This is the wheel body of a builder's wheelbarrow, between a pneumatic tyre and two ball bearings. Sizes in mm from the wheel's centre.

- Tyre: 4.80/4.00-8, with a bead seat of 203 diameter and 64 between flanges. It runs at 2 bar, 2.5 at most, and is fitted by hand with levers.
- The inner tube's bent valve needs an 11.5 hole and must be reachable from the side.
- Bearings: 35 outside, 11 wide, outer faces 52 either side. A loose sleeve, 20 in diameter, joins their inner rings, and an axle bolt clamps those hard. None of that force may pass through the balls.
- A worn bearing must come out with a drift.
- The wheel turns between plates 120 apart.
- It carries up to 750 N, plus knocks.
- Left outdoors for years; 50,000 a year.

At this volume one injection moulding replaces a welded, painted steel rim and cannot rust. I choose polypropylene with 30% glass, because the tyre's pressure never lets up. It must be a grade stabilised against sunlight: plain polypropylene turns brittle outdoors, and a brittle flange could burst under the tyre.

At 2.5 bar each flange holds roughly 9 kN. It is 6 thick across its rounded root, with a 4.5 radius under the bead. I estimate a peak of 28 MPa there, to be tested over time. Between the seats a well 12 deep takes one bead while the other is levered over. The valve hole is in its floor, and a window in the web reaches it.

A 3.6 web joins rim and hub, with 24 thin outer ribs a side, every second one running on to the hub. Bearing seats are 34.8 for a press fit. The stop ribs stand 0.3 short of the bearings, so the clamped sleeve alone sets their spacing. A 23 hole cradles the sleeve but lets it shift aside for a drift. Two slides form the well.

CAD program (FreeCAD, mm):

```python
"""Rim."""

import math

import FreeCAD as App
import Part
from FreeCAD import Vector

BEARING_D = 35
BEARING_W = 11
BEARING_Z = 52  # from the middle of the wheel to its outer face
SLEEVE_D = 20
SEAT_R, SEAT_Z, HEEL_R = 101.5, 32, 4.5  # 8 inch bead seat, and the radius under the bead's heel
FLANGE_R, FLANGE_FLARE, LIP_W, LIP_Z = 113.5, 0.5, 4.5, 38.5
FLANGE_T, ROOT_T, ROOT_R = 4, 6.5, 7  # beside the lip, and at the seat before ROOT_R rounds it to 6: it bears the 2.5 bar of the tyre for good
RIM_WALL, WELL_WALL, SEAT_WALL, DRAFT = 3.6, 4, 5, 0.6
WELL_R, WELL_Z, RAMP_Z, WELL_FILLET = SEAT_R - 12, 14, 18, 6  # drop centre: a bead lies in it while it is worked over the flange
HUB_D, HUB_Z = 42, BEARING_Z + 2
STOPS, STOP_R, STOP_PLAY = 6, 15, 0.3  # ribs in the hub behind the bearings; the play keeps the bolt's force off the balls
GATE_T, GATE_HOLE_D = 1.8, SLEEVE_D + 3  # a diaphragm gate, drilled out: it cradles the sleeve, and lets it aside for a drift
BEARING_SEAT_D, SEAT_LEAD = BEARING_D - 0.2, 0.5  # press fit, without draft
RING_R, RING_Z = 81, 26
RIB_T, RIBS, RIB_DIP, RIB_HUB_Z = 1.8, 24, (55, 14), 33  # every second rib runs on to the hub
VALVE_HOLE_D = 11.5  # in the middle of the well, for a bent car valve (TR87) that opens to the far side
WINDOW_R, WINDOW_W = 62, 15  # the valve's room in web and ring rib
TAPER = math.tan(math.radians(DRAFT))
O, Z = Vector(0, 0, 0), Vector(0, 0, 1)


def polygon(points):
    """A closed outline in the XZ plane."""
    return Part.makePolygon([Vector(x, 0, z) for x, z in points + points[:1]])


def rounded(corners):
    """A closed wire through corners, each a point and its fillet radius."""
    bends = []
    for i, (corner, radius) in enumerate(corners):
        if not radius:
            bends.append([corner])
            continue
        before = (corners[i - 1][0] - corner).normalize()
        after = (corners[(i + 1) % len(corners)][0] - corner).normalize()
        half = before.getAngle(after) / 2
        reach = radius / math.tan(half)
        middle = (before + after).normalize() * (radius / math.sin(half) - radius)
        bends.append([corner + before * reach, corner + middle, corner + after * reach])
    edges = []
    for i, bend in enumerate(bends):
        edges.append(Part.LineSegment(bends[i - 1][-1], bend[0]).toShape())
        if len(bend) == 3:
            edges.append(Part.Arc(*bend).toShape())
    return Part.Wire(edges)


def rib(outline):
    """A radial rib on one side of the web, drafted on both faces."""
    foot = RIB_T / 2 + TAPER * HUB_Z
    blade = Part.Face(Part.makePolygon([
        Vector(0, -foot, 0), Vector(0, foot, 0),
        Vector(0, RIB_T / 2, HUB_Z), Vector(0, -RIB_T / 2, HUB_Z), Vector(0, -foot, 0),
    ])).extrude(Vector(FLANGE_R, 0, 0))
    side = Part.Face(outline).extrude(Vector(0, 4 * RIB_T, 0))
    side.translate(Vector(0, -2 * RIB_T, 0))
    return blade.common(side).Solids[0]


web, face, inside = RIM_WALL / 2, SEAT_Z + ROOT_T, SEAT_R - SEAT_WALL
shoulder, well = BEARING_Z - BEARING_W - STOP_PLAY, WELL_R - WELL_WALL
outer_rib = polygon([
    (RING_R, 0), (WELL_R - 1, 0), (WELL_R - 1, WELL_Z),
    (inside + 1, RAMP_Z + 1), (inside + 3, face - 3), (RING_R, RING_Z - 1),
])
rib_start, rib_end = Vector(HUB_D / 2 - 1, 0, RIB_HUB_Z), Vector(RING_R, 0, RING_Z - 1)
inner_rib = Part.Wire(
    [Part.Arc(rib_start, Vector(RIB_DIP[0], 0, RIB_DIP[1]), rib_end).toShape()]
    + Part.makePolygon([rib_end, Vector(RING_R, 0, 0), Vector(HUB_D / 2 - 1, 0, 0), rib_start]).Edges
)
stop_rib = polygon([
    (STOP_R - TAPER * shoulder, 0), (HUB_D / 2 - 1, 0), (HUB_D / 2 - 1, shoulder), (STOP_R, shoulder),
])
# each rib with the angle of the first and their number
ribs = [
    (rib(outer_rib), 180 / RIBS, RIBS),
    (rib(inner_rib), 180 / RIBS, RIBS // 2),
    (rib(stop_rib), 540 / RIBS, STOPS),
]

# radius, height and fillet of each corner on one side of the wheel
points = [
    (WELL_R, WELL_Z, WELL_FILLET), (SEAT_R, RAMP_Z, WELL_FILLET), (SEAT_R, SEAT_Z, HEEL_R),  # tyre side
    (FLANGE_R, SEAT_Z + FLANGE_FLARE, 1.8), (FLANGE_R, LIP_Z, 1.8), (FLANGE_R - LIP_W + 1, LIP_Z, 0), (FLANGE_R - LIP_W, SEAT_Z + FLANGE_FLARE + FLANGE_T, 0),  # flange
    (inside + TAPER * face / 2, face, ROOT_R), (inside, RAMP_Z + RIM_WALL, 2), (well, WELL_Z + RIM_WALL, WELL_FILLET), (well - TAPER * RAMP_Z, web, 0),
    (HUB_D / 2 + TAPER * HUB_Z, web, 0), (HUB_D / 2, HUB_Z, 0), (BEARING_SEAT_D / 2 + SEAT_LEAD, HUB_Z, 0),  # hub
    (BEARING_SEAT_D / 2, BEARING_Z, 0), (BEARING_SEAT_D / 2, shoulder, 0), (BEARING_SEAT_D / 2 - TAPER * shoulder, GATE_T / 2, 0), (GATE_HOLE_D / 2, GATE_T / 2, 0),
]
points += [(x, -z, radius) for x, z, radius in reversed(points)]
section = rounded([(Vector(x, 0, z), radius) for x, z, radius in points])

rim = Part.Face(section).revolve(O, Z, 360)
rim.rotate(O, Z, 540 / RIBS)  # the seam lies under a stop rib and an outer rib

ring = Part.Face(polygon([
    (RING_R + RIB_T / 2 + TAPER * RING_Z, web), (RING_R + RIB_T / 2, RING_Z), (RING_R - RIB_T / 2, RING_Z), (RING_R - RIB_T / 2 - TAPER * RING_Z, web),  # ring rib
])).revolve(O, Z, 360)
parts = [ring, ring.mirror(O, Z)]
for blade, start, count in ribs:
    for half in (blade, blade.mirror(O, Z)):
        parts += [half.rotated(O, Z, start + i * 360 / count) for i in range(count)]
rim = rim.multiFuse(parts)


def window_outline(z):
    """The window's outline at a height, wider by the draft."""
    grow = TAPER * z
    x1, x2, y = WINDOW_R - grow, well - 1 + grow, WINDOW_W / 2 + grow
    return rounded([(Vector(x, y, z), 2 + grow) for x, y in ((x1, -y), (x2, -y), (x2, y), (x1, y))])


window = Part.makeLoft([window_outline(0), window_outline(RING_Z)], True, True)
rim = rim.cut([window, window.mirror(O, Z)])
rim = rim.cut(
    Part.makeCylinder(VALVE_HOLE_D / 2, SEAT_R - WINDOW_R, Vector(WINDOW_R, 0, 0), Vector(1, 0, 0))
)

result = rim
Part.show(result)
```
